- Carries the two-key keypad that a person's thumbs work while steering a floor scrubber by its grip bar.
- Datum: centre of the rear face of a crossbar, 20 mm high and 40 mm deep. It has two through holes for M4 screws, 35 mm to each side.
- The keypad is a self-adhesive membrane of 104 × 38 mm and needs a flat, slightly tilted face that the user sees from behind. Its lead leaves from the underside.
- The grip bar, 22 mm in diameter, runs across, its axis 86 mm behind the datum and 10 mm above it.
- Thumb pressure, knocks, wet gloves and disinfectant.
- 150 a year.

At 150 a year a small closed shape with screw bosses doesn't earn an injection tool, so I print it from PA12 powder, which is tough and needs no supports.

It is a hood 116 mm wide with 3 mm walls, open underneath, so the lead can hang out and water can't collect. The top starts 48 mm above the datum and falls 7° toward the user; its flat part is 41 mm long between the roundings, enough for the 38 mm keypad. A 10 mm hole under the keypad takes the lead.

The rear edge ends just over 3 mm from the grip bar. The keypad itself lies 32 mm ahead of the bar, as the hood slopes down between them.

Two bosses of 12 mm, 14 mm long, stand inside the front wall in line with the crossbar's holes. Their bores are for M4 brass inserts, as screws cut straight into nylon would wear out with repeated service. They are 5.6 mm, as the usual heat-set insert needs: 5 mm would be 0.6 mm too small for it. That leaves 3.2 mm of nylon round each bore.

CAD program (build123d, mm):

```python
"""Switch housing. The brief's datum lies at x = 0, y = -133, z = 862; the user stands toward -y, and z is up."""

import math
from build123d import *

CROSS_Y = -113
CROSS_Z = 862
CROSS_W = 40
KEYPAD_HALF = 58
KEYPAD_SCREW_X = 35
ADD = Mode.ADD
CUT = Mode.SUBTRACT
X = Vector(1, 0, 0)
SIDES = (1, -1)
sin, cos, tan = (lambda a, f=f: f(math.radians(a)) for f in (math.sin, math.cos, math.tan))


def path(corners, radii, close=False):
    """Straights through the corners, each corner rounded by its radius."""
    p, spans, edges = [Vector(c) for c in corners], [], []
    for k, r in enumerate(radii):
        if not r:
            spans.append((p[k], None, p[k]))
            continue
        a, b = (p[k - 1] - p[k]).normalized(), (p[(k + 1) % len(p)] - p[k]).normalized()
        half = math.acos(a.dot(b)) / 2
        leg, sag = r / math.tan(half), r / math.sin(half) - r
        spans.append((p[k] + a * leg, p[k] + (a + b).normalized() * sag, p[k] + b * leg))
    for k, (a, middle, b) in enumerate(spans):
        if middle is not None:
            edges.append(Edge.make_three_point_arc(a, middle, b))
        following = spans[(k + 1) % len(p)][0]
        if (close or k < len(p) - 1) and (following - b).length > 1e-6:
            edges.append(Edge.make_line(b, following))
    return Wire(edges)


def outline(points, inset=0):
    """A face from corners (u, v) or (u, v, radius)."""
    wire = path([p[:2] for p in points], [p[2] if len(p) > 2 else 0 for p in points], True)
    face = Face(wire.offset_2d(-inset) if inset else wire)
    return face if face.normal_at().Z > 0 else -face


def disc(d, u=0, v=0):
    return Face(Wire.make_circle(d / 2, Plane((u, v, 0))))


def feet(middle, span):
    return [(middle[0] + s * span, middle[1]) for s in SIDES]


def prism(face, across, a, b, mode=ADD):
    """Extrudes from a to b along "x" (face in y, z), "y" (x, z), "z" (x, y) or a plane's normal."""
    if across == "y":
        across, a, b = Plane.XZ, -b, -a
    plane = {"x": Plane.YZ, "z": Plane.XY}[across] if isinstance(across, str) else across
    return extrude(plane.offset(a) * face, amount=b - a, dir=plane.z_dir, mode=mode)


def rounds(d, spots, across, a, b, mode=ADD):
    return prism(Sketch([disc(d, *s) for s in spots]), across, a, b, mode)


def holes(d, spots, across, a, b):
    return rounds(d, spots, across, a, b, CUT)


KEYPAD_Y, KEYPAD_TOP, KEYPAD_FALL = CROSS_Y - CROSS_W / 2, 910, 7
KEYPAD = Plane((0, KEYPAD_Y, KEYPAD_TOP), X, (0, -sin(KEYPAD_FALL), cos(KEYPAD_FALL)))

top = [(KEYPAD_Y, KEYPAD_TOP, 4), (KEYPAD_Y - 46, KEYPAD_TOP - 46 * tan(KEYPAD_FALL), 4), (-203, 895, 4), (-205, 874)]
with BuildPart() as p:
    prism(outline([*top, (-170, 854), (KEYPAD_Y, 854)]), "x", -KEYPAD_HALF, KEYPAD_HALF)
    prism(outline([*top, (-205, 840), (KEYPAD_Y, 840)], 3), "x", 3 - KEYPAD_HALF, KEYPAD_HALF - 3, CUT)
    rounds(12, feet((0, CROSS_Z), KEYPAD_SCREW_X), "y", KEYPAD_Y - 14, KEYPAD_Y)
    holes(5.6, feet((0, CROSS_Z), KEYPAD_SCREW_X), "y", KEYPAD_Y - 14, KEYPAD_Y)  # for M4 heat-set inserts
    holes(10, [(0, -24)], KEYPAD, -5, 1)

result = p.part
```
